This layer, 100 a year, lies between a wheelchair tray and the 5 mm base plate of a robot arm, and must let the plate sit flat although screw heads stand out below it. From the arm's upright axis, with x forward, there are four M4 button heads (7.6 mm across, 2.2 high) at radius 53 and 45° to x; M3 cap heads (5.5 across, 3 high) at radius 63.6, at 22.5° and every 90° on, and at (-50, ±6), (30, ±6), (-119, ±34.5) and (-178, ±34.5); and two M2.5 heads (4.5 across, 2.5 high) at (-140, 19) and (-176, 19). Four M5 bolts at radius 90 and 45° clamp the stack against 12.9 N·m of tipping, plugs pass up through a 30 mm square at (-163, -6.5), and the base plate is an octagon 208 across flats with a tail 86 wide that ends at x = -197.

Only compression from the four bolts reaches this layer, so it needn't be metal. Cut from 4 mm ABS it weighs about 0.18 kg; aluminium would be about 0.45 kg, on a tray that somebody has to lift.

Four millimetres covers the tallest head with 1 mm to spare, so no head touches the tray. The head holes are 9 mm for the M4 and 7 mm for all the smaller ones, which leaves at least 0.7 mm a side for misalignment between the layers. The bolts get 5.5 mm holes, close enough to locate the plate.

The outline follows the base plate, so that its edge is supported all round and there is no ledge to catch spills. The opening for the plugs is 34 mm square with 7 mm corners, 2 mm larger a side than the passage above. Everything is flat and cut through, so a CNC router makes it from sheet in one set-up. A 3 mm cutter reaches everywhere: the smallest hole is 5.5 mm, and the tightest inside corners, where the tail meets the octagon, have a 2 mm radius. It must not be laser-cut, as ABS melts at the edge and gives off toxic fumes, hydrogen cyanide among them.

The model, in build123d:

```python
"""Sole plate."""

from math import cos, radians, sin, tan
from build123d import *

CLEAR = {2: 2.2, 2.5: 2.8, 3: 3.4, 4: 4.5, 5: 5.5}
CAP_HEAD = {2: (3.8, 1.5), 2.5: (4.5, 2), 3: (5.5, 2.5), 4: (7, 3)}  # ISO 4762: head, key
BUTTON_HEAD = {2.5: (4.7, 1.4, 1.5), 3: (5.7, 1.65, 2), 4: (7.6, 2.2, 2.5), 5: (9.5, 2.75, 3)}  # ISO 7380: head, height, key
SOLE_T = 4
PLATE_AF = 208
TAIL = 197
PLATE_CORNER = 2
TRAY_BOLT_R = 90
HOUSING_SCREW_R = 63.6
RING_OUTER_R = 53
MOUNT_SCREW_X = (-50, 30)
MOUNT_SCREW_Y = 6
BOX_SCREW_X = (-119, -178)
BOX_SCREW_Y = 34.5
WELL_X = -163
WELL_Y = -6.5
WELL_CORNER = 7
PLATE_WELL = (34, 34)
ADAPTER_X = -158
ADAPTER_Y = 19
ADAPTER_HOLES = 36


def outline(points, plane=Plane.XY):
    """A polygon; a third number rounds that corner."""
    with BuildSketch(plane) as sketch:
        Polygon(*[p[:2] for p in points], align=None)
        for p in points:
            if len(p) > 2 and p[2]:
                fillet(sketch.vertices().sort_by_distance((p[0], p[1], 0))[0], p[2])
    return sketch.sketch


def panel(u0, u1, v0, v1, plane=Plane.XY, r=0):
    return outline([(u0, v0, r), (u1, v0, r), (u1, v1, r), (u0, v1, r)], plane)


def discs(points, d, plane=Plane.XY):
    with BuildSketch(plane) as sketch:
        with Locations(*points):
            Circle(d / 2)
    return sketch.sketch


def ring_of(r, count, start=0, step=None):
    return [(r * cos(radians(start + k * (step or 360 / count))), r * sin(radians(start + k * (step or 360 / count)))) for k in range(count)]


SIDES = (1, -1)
TRAY_BOLTS = ring_of(TRAY_BOLT_R, 4, 45)
POSTS = ring_of(RING_OUTER_R, 4, 45)
HOUSING_SCREWS = ring_of(HOUSING_SCREW_R, 4, 22.5)
MOUNT_SCREWS = [(x, s * MOUNT_SCREW_Y) for x in MOUNT_SCREW_X for s in SIDES]
BOX_SCREWS = [(x, s * BOX_SCREW_Y) for x in BOX_SCREW_X for s in SIDES]
ADAPTER_SCREWS = [(ADAPTER_X + s * ADAPTER_HOLES / 2, ADAPTER_Y) for s in SIDES]


def well_plan(size):
    return panel(WELL_X - size[0] / 2, WELL_X + size[0] / 2, WELL_Y - size[1] / 2, WELL_Y + size[1] / 2, r=WELL_CORNER)


def base_plan(holes):
    octagon = ring_of(PLATE_AF / 2 / cos(radians(22.5)), 6, -112.5, 45)
    half = PLATE_AF / 2 * tan(radians(22.5))
    with BuildSketch() as plan:
        add(outline([(x, y, PLATE_CORNER) for x, y in [*octagon, (-PLATE_AF / 2, half), (-TAIL, half), (-TAIL, -half), (-PLATE_AF / 2, -half)]]))
        add(well_plan(PLATE_WELL), mode=Mode.SUBTRACT)
        for points, d in holes:
            add(discs(points, d), mode=Mode.SUBTRACT)
    return plan.sketch


def sole_plan():
    """The lower layer: its holes take the heads of the screws in the upper one."""
    return base_plan([(TRAY_BOLTS, CLEAR[5]), (POSTS, BUTTON_HEAD[4][0] + 1.4), (HOUSING_SCREWS + MOUNT_SCREWS + BOX_SCREWS + ADAPTER_SCREWS, CAP_HEAD[3][0] + 1.5)])


with BuildPart() as plate:
    extrude(sole_plan(), SOLE_T)

result = plate.part
```
